A TV's swivel head turns by hand round a fixed 60 mm brushed column and rests on an aluminium collar clamped there. This part goes between head and collar, and also keeps the collar off the column when it is slid to a new height. The collar is 80 mm outside and 11 mm high, with a 64.5 mm bore and 0.5 mm chamfers. Three M5 screws, 120 degrees apart at half its height, pass through the bore to the column. The head needs a flat seat at least 70 mm across and presses with 245 N, or 368 N as proof. The part must stay still while the head turns. It runs dry, indoors; 3,000 a year.

Acetal slides dry on metal and won't scratch the column, and at this number a simple two-part mould makes sense.

The shape is a flange with a sleeve. The flange is 76 mm across and 3 mm thick, 2 mm inside the collar's edge; at 368 N it sees about 0.3 MPa on average. The sleeve, 64 mm outside, fills the collar's bore and ends 0.5 mm short of its lower face. The ring's bore is 60.4 mm at the top and opens to about 60.75 mm with the 0.75 degree draft, so it guides the collar without binding. The sleeve's wall stays between 1.5 and 1.8 mm.

Three 6 mm holes let the M5 screws through, and the screws then stop the ring from turning. They are drilled afterwards, which saves side cores in the mould. A 0.5 mm radius under the flange fits within the collar's chamfer.

CAD program (OpenSCAD, mm):

```openscad
// Thrust ring.

$fn = 96;

COLUMN_D = 60;
COLLAR_D = 80;
COLLAR_BORE = 64.5;
COLLAR_H = 11;
COLLAR_CHAMFER = 0.5;
SET_COUNT = 3;
RING_D = 76;
RING_T = 3;
RING_BORE = COLUMN_D + 0.4;
RING_SLEEVE_D = COLLAR_BORE - 0.5;
RING_SLEEVE_H = COLLAR_H - COLLAR_CHAMFER;
RING_HOLE_D = 6;  // the set screws pass through and keep the ring
DRAFT = 0.75;  // of the moulding
ROOT_R = 0.5;
SET_ANGLES = [for (k = [0 : SET_COUNT - 1]) 360 * k / SET_COUNT];

// The flange lies on z = 0 and carries the TV head; the sleeve lines the collar.
module ring_moulding() {
    slope = tan(DRAFT);
    bore = RING_BORE / 2;
    sleeve = RING_SLEEVE_D / 2;
    rotate_extrude($fn = 192)
        // rounds only the inner corner, where the sleeve meets the flange
        offset(r = -ROOT_R, $fn = 32) offset(delta = ROOT_R)
            polygon([
                [bore, RING_T],
                [bore + slope * (RING_T + RING_SLEEVE_H), -RING_SLEEVE_H],
                [sleeve - slope * RING_SLEEVE_H, -RING_SLEEVE_H],
                [sleeve, 0],
                [RING_D / 2, 0],
                [RING_D / 2 - slope * RING_T, RING_T],
            ]);
}

module hole() {
    translate([0, 0, -COLLAR_H / 2])
        rotate([0, 90, 0])
            cylinder(d = RING_HOLE_D, h = COLLAR_D);
}

difference() {
    ring_moulding();
    for (a = SET_ANGLES)
        rotate([0, 0, a]) hole();
}
```
